- This is the floor of a quadcopter's equipment bay and the upper grip on its four arms. Datum: craft centre, x forward.
- Below: arm roots 20 mm wide on the diagonals. M3 bolts come up at radii of 45 and 68 mm, and at (±15.25, ±15.25). No spanner reaches their upper ends once the boards are in, and only 1.5 mm of height is free there.
- Above: 5 mm standoffs on M3 screws at (170.5, ±24), (-167, ±18.7), (±66, ±23.8) and (±62, ±56.5).
- Transmitter centred at x = -112: M2 on 20 or 25.5 mm squares, or M3 on 30.5 mm.
- Two upright camera supports with tabs 13 x 2 mm, centred at (158, ±11).
- 20 mm battery straps pass along both sides, fore and aft.
- Each arm pushes up at the outer edge with about 300 N.
- 24 W of heat enters the top face round the centre and leaves by the arms.
- Keep it light. Yearly need: 1,200.

The plate must be stiff over the arms, conduct heat and weigh little elsewhere. I rout it from 3 mm 6061-T6 sheet. Pockets 2 mm deep from below leave a 1 mm skin, so the top stays flat for the equipment. They lie between the arms and along nose and tail. Metal round the screws and over the arms, but for 0.8 mm along their edges, stays solid, which also keeps the heat's path thick. Pocket corners of 2.2 mm suit a 4 mm cutter.

Twelve sharp-edged 4.2 mm holes take clinched M3 nuts, which need no spanner and stand 1.5 mm high. The standoff holes are 3.2 mm, entered from below.

All three transmitter patterns are drilled about the same centre. The camera tabs stand in slots 13.15 x 2.2 mm with square ends, and the cutter runs out sideways at the corners so that a square tab goes home.

Slots 5 mm wide leave a 4 mm rail along each side for the straps. Larger windows remove metal at the nose and beside the boards.

The model, in CadQuery:

```python
"""Main plate."""

import math
import cadquery as cq

PLATE_T = 3
M2_CLEAR = 2.2
M3_CLEAR = 3.2
LEAD_IN = 0.3  # at the lower mouth of the standoff holes and of the 20 mm transmitter pattern
CORNER_R = 1.2  # inside corners that the router leaves
DECK_X = 68
DECK_Y = 62.5
RAIL_Y, NOSE_Y, TAIL_Y = 39, 26.7, 29
NOSE_RAIL_X, TAIL_RAIL_X = 132.5, -127.5
NOSE_POST, TAIL_POST, INNER_POST, OUTER_POST = (170.5, 24), (-167, 18.7), (66, 23.8), (62, 56.5)
NOSE_EAR_R = 4
MAIN_NOSE_X = 172.3
MAIN_TAIL_X = -176
TAIL_CORNER_X = -164
STRAP_Y, STRAP_W, STRAP_X, STRAP_ENDS = 30, 5, 69, (136.5, -131)
LOWER_WINDOW_Y, LOWER_WINDOW_X = (36, 56), (19, 39)
NOSE_WINDOW = [(84, 20), (118, 20)]
CENTRE_HOLE_D = 12
MAIN_POCKETS = [(-174, -163, -14, 14), (-161, -131, 1, 27), (-129, -94, -7, 7), (-119, -105, 9, 17), (-129, -94, 19, 28), (-92, -71, 1, 28),
                (71, 82, 1, 28), (84, 118, 22, 28), (120, 142, 1, 26), (144, 170, -7.5, 7.5), (144, 165.5, 14.5, 24.7)]
SIDE_WEDGE = [(-21, 34), (0, 13), (21, 34)]
QUARTER_WEDGES = [[(14, 1), (69, 1), (69, 19), (32, 19)], [(34, 21), (61.5, 21), (61.5, 28.5), (68, 28.5), (68, 55)]]
POCKET_FLOOR, POCKET_R = 1, 2.2  # skin left over each pocket, and radius of its corners
ARM_BOLT_R = (45, 68)
STACK = 30.5  # M3 flight stack pattern
PRESS_NUT_HOLE = 4.2
CORNERS = [("front right", -45, 1, 57, 4), ("front left", 45, -1, -31, 5), ("rear left", 135, 1, -47, 7), ("rear right", -135, -1, 49, 8)]
CAMERA_GAP, CHEEK_T = 20, 2
TAB_X, TAB_L, TAB_PLAY, RELIEF_R = 158, 13, (0.15, 0.2), 0.8
VTX_X = -112
VTX_HOLES = 20
VTX_OTHER_HOLES = 25.5


def polar(r, degrees):
    return r * math.cos(math.radians(degrees)), r * math.sin(math.radians(degrees))


def both_sides(x, y):
    return [(x, -y), (x, y)]


def four(x, y):
    return both_sides(x, y) + both_sides(-x, y)


def rounded(corners, radius=0):
    """A closed outline through corners (x, y) or (x, y, radius)."""
    arcs = []
    for before, here, after in zip(corners[-1:] + corners[:-1], corners, corners[1:] + corners[:1]):
        r = (*here, radius)[2]
        corner = cq.Vector(*here[:2])
        back = (cq.Vector(*before[:2]) - corner).normalized()
        ahead = (cq.Vector(*after[:2]) - corner).normalized()
        half_angle = back.getAngle(ahead) / 2
        reach = r / math.tan(half_angle)
        crown = corner + (back + ahead).normalized() * (r / math.sin(half_angle) - r)
        arcs.append((r, corner + back * reach, crown, corner + ahead * reach))
    outline = cq.Workplane("XY").moveTo(arcs[-1][3].x, arcs[-1][3].y)
    for r, start, crown, end in arcs:
        outline = outline.lineTo(start.x, start.y)
        if r:
            outline = outline.threePointArc((crown.x, crown.y), (end.x, end.y))
    return outline.close()


def flipped(corners, sx=1, sy=1):
    return [(sx * c[0], sy * c[1], *c[2:]) for c in corners]


def symmetric(half):
    """The whole of an outline whose left half is given."""
    return half + flipped(half, sy=-1)[::-1]


POSTS_ON_MAIN = both_sides(*NOSE_POST) + both_sides(*TAIL_POST) + four(*INNER_POST)
POSTS = POSTS_ON_MAIN + four(*OUTER_POST)
ARM_BOLTS = [polar(r, corner[1]) for corner in CORNERS for r in ARM_BOLT_R]
STACK_BOLTS = four(STACK / 2, STACK / 2)
VTX_BOLTS = [(VTX_X + x, y) for x, y in four(VTX_HOLES / 2, VTX_HOLES / 2)]
CHEEK_Y = (CAMERA_GAP + CHEEK_T) / 2
NOSE_SIDE = [(NOSE_POST[0], NOSE_Y), (NOSE_RAIL_X + RAIL_Y - NOSE_Y, NOSE_Y, 2.5), (NOSE_RAIL_X, RAIL_Y, 2.5)]
TAIL_SIDE = [(TAIL_RAIL_X, RAIL_Y, 2.5), (TAIL_RAIL_X - RAIL_Y + TAIL_Y, TAIL_Y, 2.5), (TAIL_CORNER_X, TAIL_Y, 4)]


def strap_slot(end, side):
    way = math.copysign(1, end)
    far = STRAP_Y + STRAP_W
    return rounded(flipped([(way * STRAP_X, STRAP_Y), (end, STRAP_Y), (end - way * STRAP_W, far), (way * (STRAP_X + STRAP_W), far)], sy=side), CORNER_R)


def lower_window(side):
    (x0, x1), (y0, y1) = LOWER_WINDOW_X, LOWER_WINDOW_Y
    return rounded(flipped([(x0, y0), (x1, y1), (-x1, y1), (-x0, y0)], sy=side), 2.5)


def tab_slot(x, y):
    """Square ends stop a cheek's tab; the cutter runs out sideways at the corners."""
    end, edge = (TAB_L + TAB_PLAY[0]) / 2, (CHEEK_T + TAB_PLAY[1]) / 2
    mid, inner = end - RELIEF_R, end - 2 * RELIEF_R
    top = edge + RELIEF_R
    return (
        cq.Workplane("XY", origin=(x, y, 0))
        .moveTo(end, -edge)
        .lineTo(end, edge)
        .threePointArc((mid, top), (inner, edge))
        .lineTo(-inner, edge)
        .threePointArc((-mid, top), (-end, edge))
        .lineTo(-end, -edge)
        .threePointArc((-mid, -top), (-inner, -edge))
        .lineTo(inner, -edge)
        .threePointArc((mid, -top), (end, -edge))
        .close()
    )


def box_pockets(boxes):
    pockets = []
    for x0, x1, y0, y1 in boxes:
        for low in {y0, -y1}:
            high = low + y1 - y0
            pockets.append(rounded([(x0, low), (x1, low), (x1, high), (x0, high)], POCKET_R))
    return pockets


def main_pockets():
    pockets = box_pockets(MAIN_POCKETS)
    for side in (-1, 1):
        pockets.append(rounded(flipped(SIDE_WEDGE, sy=side), POCKET_R))
        for way in (-1, 1):
            for wedge in QUARTER_WEDGES:
                pockets.append(rounded(flipped(wedge, way, side), POCKET_R))
    return pockets


def extruded(outlines, height):
    """Separate outlines, extruded together."""
    sketch = cq.Workplane("XY")
    for outline in outlines:
        sketch = sketch.add(outline.val())
    return sketch.toPending().extrude(height)


middle = [(DECK_X + 2, RAIL_Y, 2.5), (DECK_X + 5, 51, 14), (DECK_X, DECK_Y, 6)]
nose = [(MAIN_NOSE_X, NOSE_POST[1])]
ears = cq.Workplane("XY").pushPoints(both_sides(*NOSE_POST)).circle(NOSE_EAR_R).extrude(PLATE_T)
plate = (
    rounded(symmetric(nose + NOSE_SIDE + middle + flipped(middle, sx=-1)[::-1] + TAIL_SIDE + [(MAIN_TAIL_X, 21, 4)]))
    .extrude(PLATE_T)
    .union(ears)
)
plate = (
    plate.edges("|Z")
    .filter(lambda e: NOSE_POST[0] - 4 < e.Center().x < NOSE_POST[0] - 1 and abs(e.Center().y) > 26)
    .fillet(2.5)
)
plate = plate.edges("|Z").filter(lambda e: abs(e.Center().x - MAIN_NOSE_X) < 0.01).fillet(2.5)

windows = [rounded(symmetric(NOSE_WINDOW), 3)]
for side in (-1, 1):
    windows.append(lower_window(side))
    for end in STRAP_ENDS:
        windows.append(strap_slot(end, side))
windows += [tab_slot(x, y) for x, y in both_sides(TAB_X, CHEEK_Y)]
plate = plate.cut(extruded(windows, PLATE_T))
plate = plate.cut(extruded(main_pockets(), PLATE_T - POCKET_FLOOR))

plate = plate.faces(">Z").workplane(origin=(0, 0, 0)).hole(CENTRE_HOLE_D)
plate = (
    plate.faces("<Z").workplane(origin=(0, 0, 0))
    .pushPoints(POSTS)
    .cskHole(M3_CLEAR, M3_CLEAR + 2 * LEAD_IN, 90)
)
plate = plate.faces(">Z").workplane(origin=(0, 0, 0)).pushPoints(ARM_BOLTS + STACK_BOLTS).hole(PRESS_NUT_HOLE)
# Transmitter patterns: M2 on 20 and 25.5, M3 on 30.5
plate = (
    plate.faces("<Z").workplane(origin=(0, 0, 0))
    .pushPoints(VTX_BOLTS)
    .cskHole(M2_CLEAR, M2_CLEAR + 2 * LEAD_IN, 90)
)
plate = (
    plate.faces(">Z").workplane(origin=(VTX_X, 0, 0))
    .pushPoints(four(VTX_OTHER_HOLES / 2, VTX_OTHER_HOLES / 2))
    .hole(M2_CLEAR)
)
plate = plate.faces(">Z").workplane(origin=(VTX_X, 0, 0)).pushPoints(STACK_BOLTS).hole(M3_CLEAR)

result = plate
```
